A drive screw for a vehicle is a long steel tube with a turned stub in each end. Two supports hold each stub on the tube's axis: one is welded at the tube's mouth, and this one lies deeper inside, out of reach.

- Tube bore: 152.4 mm nominal, measured before the part is finished.
- Stub: a 44.95 mm seat that ends at a 50.95 mm shoulder. The seat runs 22.9 mm inward from the shoulder, and the part must leave 7 mm of it free for a weld.
- The stub goes in with the part already on it, and must find the bore blind.
- Radial load: 4.2 kN, from a fixed direction while the screw turns.
- Air must pass while the tube's ends are welded shut.
- Four a year.

What matters is that the outside runs true to the bore, so both are turned in one chucking from a laser-cut mild steel ring. The ring is 15.9 mm thick, which leaves the asked 7 mm of seat for the weld.

The land is 152.2 mm across, 0.2 mm under the nominal bore, and is matched to the tube as measured. Its full-diameter part is 5 mm wide: 4.2 kN over 5 × 152 mm is 5.5 MPa, and a short land is less likely to jam when it enters askew. Ahead of it a cone runs down to a 149 mm nose, which finds the tube with 3.4 mm to spare.

The bore is 45 mm, with a 1 mm chamfer that clears the corner at the stub's shoulder. A 7 mm hole on a 55 mm radius lets the hot air through.

The model, in build123d:

```python
"""Pilot disc."""

from functools import cache
from build123d import *

PLATE_5_8 = 15.88
VENT_D = 7
CORE_D = 165.1
CORE_WALL = 6.35
DISC_D = 159
DISC_PILOT_D = CORE_D - 2 * CORE_WALL - 0.2
DISC_PILOT_L = 7
DISC_VENT_R = 55
DISC_BORE = 51
PILOT_BORE = 45
PILOT_NOSE_D = 149


def turned(*outline):
    """A round body about z, from its half section as (radius, z)."""
    with BuildPart() as part:
        with BuildSketch(Plane.XZ):
            Polygon(*outline, align=None)
        revolve(axis=Axis.Z)
    return part.part


DISC_LEAD, PILOT_LEAD = ([(bore / 2 + 1, 0), (bore / 2, 1)] for bore in (DISC_BORE, PILOT_BORE))
DISC_OUTLINE = [(DISC_PILOT_D / 2 - 1, 0), (DISC_PILOT_D / 2, 1), (DISC_PILOT_D / 2, DISC_PILOT_L), (DISC_D / 2, DISC_PILOT_L)]
PILOT_LAND = [*DISC_OUTLINE[:2], (DISC_PILOT_D / 2, DISC_PILOT_L - 1)]
PILOT_NOSE = [(PILOT_NOSE_D / 2, PLATE_5_8), (PILOT_NOSE_D / 2, DISC_PILOT_L + 2), PILOT_LAND[-1]]


def core_disc(outline, lead):
    with BuildPart() as disc:
        add(turned(*lead[::-1], *outline, (outline[-1][0], PLATE_5_8), (lead[-1][0], PLATE_5_8)))
        with Locations((DISC_VENT_R, 0)):
            Hole(VENT_D / 2)  # lets the hot air out while the core is welded
    return disc.part


@cache
def make_pilot_disc():
    """It is welded on the stub's inner end, z toward the middle of the rotor; its nose leads it into the core"""
    return core_disc([*PILOT_LAND, PILOT_NOSE[1]], PILOT_LEAD)


result = make_pilot_disc()
```
